Dirt in a pool robot's tray is held back by a dome of woven mesh, through which the pump draws water upward. The mesh is limp and needs a rigid frame that lifts out for rinsing. Mm; x lengthwise and y across from the middle, z above the floor.

- Mesh: preformed, 0.4 thick; 352 x 170 at z 67.3, closing to 132 x 108 at z 119.
- Tray: ledge at z 67.3. Its wall, supplied as a curve, reaches x ±222, and y ±95 beside the wheels. A peg at each end, x 213 to 218, y ±7.
- A soft seal, added later, takes the outer 4.4 next to the wall, and 5.8 in the lowest 1.25.
- Cover: bears on the frame at z 69.8; its underside is at z 136.6 above x ±76, y 0.
- Pump guard: down to z 127.2 within radius 44.
- Clogged, the mesh is drawn up with 0.8 kPa.

30,000 a year, in chlorinated water.

0.8 kPa on the dome's 352 x 170 mm plan is about 48 N, and the frame has to pass it on without sagging. Glass-filled polypropylene is stiff and indifferent to chlorine, and it can be moulded straight round the mesh, which saves any clamping.

A 2.5 mm flange follows the tray's wall and is notched round the pegs. Its edge is stepped, so that the seal can grip it from below. Five ribs across and one along, each 5.2 mm wide at the foot and drafted to about 4.1 at the crown, stand 2.6 mm outside the mesh. The long one and the middle one of the five end at a ring on the crown, which leaves the middle open under the pump. A curb rises 3 mm above the flange and stiffens the dome's foot.

The cover holds the flange down, but the dome would still lift in the middle. Two pins at x ±76 therefore reach up to 0.4 mm below the cover. If they took the whole 48 N, each would see about 2 MPa.

The model, in build123d:

```python
"""Filter frame."""

from bisect import bisect
from functools import cache
from math import atan2, cos, hypot, radians, sin, sqrt, tan
from build123d import *

DRAFT = 1  # degrees, on moulded walls
FINE = 0.6  # degrees, on ribs and in bores
PLAN = [(0, 157), (50, 153.5), (98, 143), (134, 131.5), (166, 119), (192, 106.5), (206, 94), (215, 76), (221, 54), (224, 28), (225, 0)]
SEAM_Z = 69.5
DECK_Z, DECK_R = 145.5, 500
COVER_WALL, TRAY_WALL = 2.8, 3
FLOOR_Z, FLOOR_FLAT, FLOOR_R = 13, 80, 500  # the floor is flat to this x, then curves up
WAIST_Z = 45
TUCK = [(0, 11), (60, 10.5), (130, 7), (190, 3), (225, 3)]  # x, how far the wall leans in below the waist
WELL = [(48, -5), (58, 10), (66, 24), (69.5, 48), (74.5, 74), (90, 96), (110, 110), (134, 115.5), (159, 110.7), (177.7, 95.7), (186.5, 72), (190, 48), (192, 20), (193, -5)]
WELL_STEPS = [(98, 19), (99.5, 12.5), (103.5, 7), (110, 3), (119, 0.8)]  # y, how far the well's arch has closed in
WELL_Y = WELL_STEPS[0][0]
LEDGE_Z = 67.3  # the filter's seat
PEG = [(213, 7), (218, 4.2)]  # the tray's peg that shows in the cover's dimple
WHEEL_R = 53.5
LATCH_HALF, LATCH_PLAY = 36, 0.6
LATCH_BACK = ((133, FLOOR_Z), (142, SEAM_Z))  # the wall behind the latch
DOME = [(LEDGE_Z, 176, 85, 26), (74, 175.8, 84.8, 26), (84, 172, 82, 27), (96, 160, 77, 30), (108, 132, 69, 34), (116, 96, 61, 40), (119, 66, 54, 44)]  # z, half length, half width, corner
FLANGE_T = 2.5
FILTER_PIN_X = 76
FILTER_LIP = (0.9, 0.4)  # the soft lip round the flange: its thickness, and how far it is drawn into the tray's wall
FILTER_EDGE = (2.6, 4.4, 5.8)  # from the wall: the lip's root, the frame's edge, and the step under it at which the seal ends


def level(z, x=0, y=0):
    """The plane of a plan view at height z: sketches in (x, y), depth along +z."""
    return Plane((x, y, z), (1, 0, 0), (0, 0, 1))


def side(y, x=0, z=0):
    """The plane of a side view: sketches in (x, z), depth along -y."""
    return Plane((x, y, z), (1, 0, 0), (0, -1, 0))


def rect(x0, x1, y0, y1):
    return [(x0, y0), (x1, y0), (x1, y1), (x0, y1)]


def twin(half):
    """An outline from its half, mirrored about the sketch's first axis."""
    return [*half, *[(p[0], -p[1], *p[2:]) for p in reversed(half) if p[1]]]


def sketch(points, r=0):
    """A face from its corners (u, v) or (u, v, radius); r rounds those that name no radius."""
    if sum(a[0] * b[1] - b[0] * a[1] for a, b in zip(points, [*points[1:], points[0]])) < 0:
        points = points[::-1]
    corners = []
    for i, p in enumerate(points):
        here, radius = Vector(p[:2]), p[2] if len(p) > 2 else r
        back, on = ((Vector(points[(i + k) % len(points)][:2]) - here).normalized() for k in (-1, 1))
        half = radians(back.get_angle(on)) / 2
        if radius:
            corners.append([here + back * radius / tan(half), here + (back + on).normalized() * (radius / sin(half) - radius), here + on * radius / tan(half)])
        else:
            corners.append([here])
    edges = []
    for a, b in zip(corners, [*corners[1:], corners[0]]):
        if len(a) == 3:
            edges.append(Edge.make_three_point_arc(*a))
        if (b[0] - a[-1]).length > 1e-6:
            edges.append(Edge.make_line(a[-1], b[0]))
    return Face(Wire(edges))


def grown(points, by):
    """An outline moved outward, with its corner radii."""
    turn = 1 if sum(a[0] * b[1] - b[0] * a[1] for a, b in zip(points, [*points[1:], points[0]])) > 0 else -1
    out = []
    for i, p in enumerate(points):
        a, b = ((Vector(q[:2]) - Vector(o[:2])).normalized() for o, q in ((points[i - 1], p), (p, points[(i + 1) % len(points)])))
        shift = Vector(a.Y + b.Y, -a.X - b.X) * (turn * by / (1 + a.dot(b)))
        out.append((p[0] + shift.X, p[1] + shift.Y, *[max(r + by * (1 if a.cross(b).Z * turn > 0 else -1), 0.3) for r in p[2:]]))
    return out


def prism(plane, points, depth, r=0, taper=DRAFT):
    """A sketch extruded from the plane, narrowing by the draft."""
    if depth < 0:
        plane, points = Plane(plane.origin, plane.x_dir, -plane.z_dir), [(p[0], -p[1], *p[2:]) for p in points]
    face, way = sketch(points, r), Vector(0, 0, abs(depth))
    return plane * (Solid.extrude_taper(face, way, taper) if taper else Solid.extrude(face, way))


def cone(plane, d, depth, taper=FINE):
    """A circle extruded from the plane, narrowing by the draft."""
    plane = Plane(plane.origin, plane.x_dir, plane.z_dir * (1 if depth > 0 else -1))
    if not taper:
        return Solid.make_cylinder(d / 2, abs(depth), plane)
    return Solid.make_cone(d / 2, d / 2 - abs(depth) * tan(radians(taper)), abs(depth), plane)


def join(shapes):
    add(shapes, clean=False)


def take(shapes):
    add(shapes, clean=False, mode=Mode.SUBTRACT)


def keep(shape):
    add(shape, clean=False, mode=Mode.INTERSECT)


def pad(*args, **kwargs):
    join(prism(*args, **kwargs))


def pocket(*args, **kwargs):
    take(prism(*args, **kwargs))


def peg(*args, **kwargs):
    join(cone(*args, **kwargs))


def bore(*args, **kwargs):
    take(cone(*args, **kwargs))


def table(rows):
    """A function through rows (x, a, b, ...): smooth, and never overshooting them."""
    xs, ys = [r[0] for r in rows], [r[1:] for r in rows]
    rates = [[(v - u) / (x1 - x0) for u, v in zip(a, b)] for x0, x1, a, b in zip(xs, xs[1:], ys, ys[1:])]
    slopes = [rates[0], *([2 * p * q / (p + q) if p * q > 0 else 0 for p, q in zip(a, b)] for a, b in zip(rates, rates[1:])), rates[-1]]

    def read(x):
        k = min(max(bisect(xs, x) - 1, 0), len(xs) - 2)
        h = xs[k + 1] - xs[k]
        t = min(max((x - xs[k]) / h, 0), 1)
        out = [(1 + 2 * t) * (1 - t) ** 2 * a + t * (1 - t) ** 2 * h * p + t * t * (3 - 2 * t) * b + t * t * (t - 1) * h * q
            for a, b, p, q in zip(ys[k], ys[k + 1], slopes[k], slopes[k + 1])]
        return out if len(out) > 1 else out[0]

    return read


def contour(*runs):
    """A closed section from runs of points: a run of two is a line, a longer one a spline; lines close the gaps."""
    edges = []
    for run, after in zip(runs, [*runs[1:], runs[0]]):
        if len(run) > 1:
            edges.append(Edge.make_line(*run) if len(run) == 2 else Edge.make_spline(list(run), parameters=list(range(len(run)))))
        if (Vector(run[-1]) - Vector(after[0])).length > 1e-6:
            edges.append(Edge.make_line(run[-1], after[0]))
    return Wire(edges)


def inset(points, by, closed=False):
    """The points of a curve moved to their left."""
    n, out = len(points), []
    for i, p in enumerate(points):
        a, b = (points[i - 1], points[(i + 1) % n]) if closed else (points[max(i - 1, 0)], points[min(i + 1, n - 1)])
        run = hypot(b[0] - a[0], b[1] - a[1])
        out.append((p[0] - by * (b[1] - a[1]) / run, p[1] + by * (b[0] - a[0]) / run))
    return out


def along(points, count, closed=False):
    """Evenly spaced points on the spline through the given ones."""
    curve = Edge.make_spline([Vector(p) for p in points], periodic=closed)
    return [tuple(curve @ (k / (count - (not closed))))[:2] for k in range(count)]


tuck = table(TUCK)


@cache
def stations(count=64):
    """Places along the plan: angle, radius, x, and the radial length of one millimetre square to the wall."""
    plan = Edge.make_spline([Vector(p) for p in PLAN], tangents=[(1, 0, 0), (0, -1, 0)])
    places = [(plan @ (k / count), plan % (k / count)) for k in range(count, -1, -1)]
    return [(atan2(p.Y, p.X), p.length, p.X, 1 / abs(p.normalized().cross(t).Z)) for p, t in places]


def flare(z):
    """The draft of the tray's wall about the seam."""
    return (z - SEAM_Z) * tan(radians(0.8))


def deck(x):
    return DECK_Z - DECK_R + sqrt(DECK_R**2 - x * x)


def floor(x):
    return FLOOR_Z + FLOOR_R - sqrt(FLOOR_R**2 - max(abs(x) - FLOOR_FLAT, 0) ** 2)


def swept(section, step=1):
    """A quarter of the body, lofted through radial sections."""
    return Solid.make_loft([Plane((0, 0, 0), (cos(a), sin(a), 0), (sin(a), -cos(a), 0)) * section(a, r, x, k) for a, r, x, k in stations()[::step]])


def hull_section(wall):
    def section(a, r, x, k):
        lean = tuck(x)
        base = floor(x - (lean + 7) * k * cos(a))
        skirt = [(flare(WAIST_Z), WAIST_Z), (-lean / 2 - 0.2, (WAIST_Z + base + 7) / 2), (-lean, base + 7), (-lean - 3.3, base + 1.8), (-lean - 9, base - 1)]
        skirt = [(r + u * k, v) for u, v in inset(skirt, -wall)]
        return contour(skirt, [(30, -10 - wall), (30, 128 + wall)], [(r + (flare(128) - wall) * k, 128 + wall)])

    return section


def hull(wall=0):
    """A quarter of the tray's outside, or of the room within that wall."""
    with BuildPart() as part:
        join(swept(hull_section(wall), 2))
        pad(level(0), rect(0, 40, 0, 40), 128 + wall, taper=0)
        with BuildSketch(side(200)):
            with BuildLine():
                rise = RadiusArc((FLOOR_FLAT, FLOOR_Z + wall), (240, floor(240) + wall), -FLOOR_R)
                Polyline(rise @ 1, (240, -30), (-10, -30), (-10, FLOOR_Z + wall), rise @ 0)
            make_face()
        extrude(amount=210, mode=Mode.SUBTRACT)
    return part.part


def well(wall=0):
    """A wheel well, open below and to the side; it leans by the draft."""
    arch = lambda y, closed: side(y) * contour([(u, v if 0 < i < 24 else -5) for i, (u, v) in enumerate(inset(along(WELL, 25), wall - closed))])
    rows = [(y - wall * lean, closed + wall * (1 - sqrt(1 - lean * lean))) for (y, closed), lean in zip(WELL_STEPS, (1, 0.92, 0.68, 0.38, 0.1))]
    upright = Solid.make_loft([arch(*row) for row in rows]).fuse(Solid.make_loft([arch(*rows[-1]), arch(170, -1.8)]), glue=True)
    return upright.rotate(Axis((0, WELL_Y, WHEEL_R), (1, 0, 0)), -FINE)


def latch_wall(wall=0):
    """The recess in which a side latch lies."""
    (y0, z0), (y1, z1) = LATCH_BACK
    back = lambda z: (y0 + (z - z0) * (y1 - y0) / (z1 - z0) - wall, z)
    half = LATCH_HALF + LATCH_PLAY + wall
    end = lambda z, wide: level(z) * sketch(rect(-5, half + wide, back(z)[0], 170)).wire()
    return Solid.make_loft([end(0, 0.7), end(SEAM_Z + 5, -0.1)], ruled=True)


def tray_room(wall):
    """A quarter of the room inside the tray."""
    return hull(wall).cut(well(wall), latch_wall(wall))


def dome(out=0):
    """The filter's dome, or a skin that far outside it."""
    rows = list(zip(DOME, (0, 0.15, 0.45, 0.8, 0.95, 1, 1)))
    ring = lambda z, x, y, r, by: level(z) * sketch(rect(-x - by, x + by, -y - by, y + by), r + by).wire()
    return Solid.make_loft([ring(z + out * up, x, y, r, out * sqrt(1 - (0.85 * up) ** 2)) for (z, x, y, r), up in rows], ruled=True)


@cache
def tray_plan():
    """The tray's wall at the filter's lip."""
    quarter = tray_room(TRAY_WALL) & prism(level(LEDGE_Z + FILTER_LIP[0] / 2), rect(-1, 230, -1, 170), 1, taper=0)
    wall = [edge.translate((0, 0, -FILTER_LIP[0] / 2)) for edge in quarter.faces().sort_by(Axis.Z)[0].edges() if min(edge.center().X, edge.center().Y) > 1]
    wall += [edge.mirror(Plane.XZ) for edge in wall]
    return Wire.combine(wall + [edge.mirror(Plane.YZ) for edge in wall], 0.01)[0]


def filter_layer(gap, z0, z1):
    """A layer of the filter's flange between two heights above its seat, with that gap to the tray's wall and pegs."""
    runs = [edge for edge in tray_plan().offset_2d(-gap).order_edges() if edge.length > 0.3]
    outline = Wire([Edge.make_spline([*(run @ (k / 8) for k in range(8)), after @ 0]) for run, after in zip(runs, [*runs[1:], runs[0]])])
    with BuildPart() as part:
        join(Solid.extrude(Face(outline).translate((0, 0, z0)), (0, 0, z1 - z0)))
        with PolarLocations(0, 2):
            pocket(level(LEDGE_Z - 1), grown(twin(PEG), gap), FLANGE_T + 2, r=1.2 + gap, taper=0)
    return part.part


def filter_flange():
    _, edge, step = FILTER_EDGE
    return filter_layer(edge, FLANGE_T / 2, FLANGE_T) + filter_layer(step, 0, FLANGE_T / 2)


def filter_cage():
    """Flange and ribs, before the dome is taken out of them."""
    top = DOME[-1][0]
    with BuildPart() as cage:
        for x in (-124, -FILTER_PIN_X, 0, FILTER_PIN_X, 124):
            pad(level(LEDGE_Z + 1, x), rect(-2.6, 2.6, -100, 100), 60, taper=FINE)
        pad(level(LEDGE_Z + 1), rect(-190, 190, -2.6, 2.6), 60, taper=FINE)
        peg(level(top - 1), 102, 8)
        bore(level(top + 7), 92, -7.5)
        pad(level(LEDGE_Z + 1), rect(-190, 190, -100, 100), FLANGE_T + 2, taper=0)
        keep(dome(2.6))
        join(filter_flange())
        for x in (-FILTER_PIN_X, FILTER_PIN_X):
            peg(level(top - 1, x), 4.2, deck(FILTER_PIN_X + 2) - COVER_WALL - 0.4 - top + 1)
    return cage.part


with BuildPart() as part:
    join(filter_cage())
    take(dome())

result = part.part
```
